An AC relay's pull drops towards zero twice a cycle and the armature chatters. This part must delay the flux in the larger share of the pole, so that some pull always remains.

The steel pole is 8 mm across. A slot 1.2 mm wide and 1.55 mm deep crosses its face, centred 1.2 mm off the axis. The part must form a closed electrical loop through that slot and round the larger side, with as little resistance as the room allows.

The armature lands flat on the pole face, so everything has to stay below it. The bobbin's flange lies 2.4 mm below the face, and the yoke's leg stands 9.2 mm from the axis. The part must hold without rattling at 60 Hz and about 120 °C. One per relay, 500,000 a year.

Low resistance means copper, and a closed loop without a joint means stamping it whole: the D-shaped eye is pierced, then the outline blanked round it.

The straight bar is 1.26 mm wide for the 1.2 mm slot, so it presses in tight. The curved part has an inner radius of 3.97 mm against the pole's 4 mm and grips there too. Both fits keep it from buzzing.

At 1.2 mm thick it rests on the slot's floor with its top 1.55 - 1.2 = 0.35 mm below the pole face, clear of the armature. That depth also leaves room to stake steel over the bar.

The web round the outside is 1.7 mm, wider than the sheet is thick, which suits the die and lowers the resistance. The outer radius of 5.67 mm stays well clear of the yoke. The loop encloses about 30 of the face's 41 mm², nearly three quarters.

The model, in build123d:

```python
"""Shading ring."""

from build123d import *

POLE_D = 8
RING_T = 1.2
RING_W = 1.7
RING_BAR = 1.26
SLOT_X = -1.2  # the ring shades three quarters of the pole, so that the pull stays above the load between half waves
RING_IN = POLE_D / 2 - 0.03  # pressed onto the pole
RING_OUT = RING_IN + RING_W

with BuildPart() as ring:
    for radius, flat, mode in [(RING_OUT, -RING_BAR / 2, Mode.ADD), (RING_IN, RING_BAR / 2, Mode.SUBTRACT)]:
        with BuildSketch():
            Circle(radius)
            split(bisect_by=Plane.YZ.offset(SLOT_X + flat))
        extrude(amount=RING_T, mode=mode)

result = ring.part
```
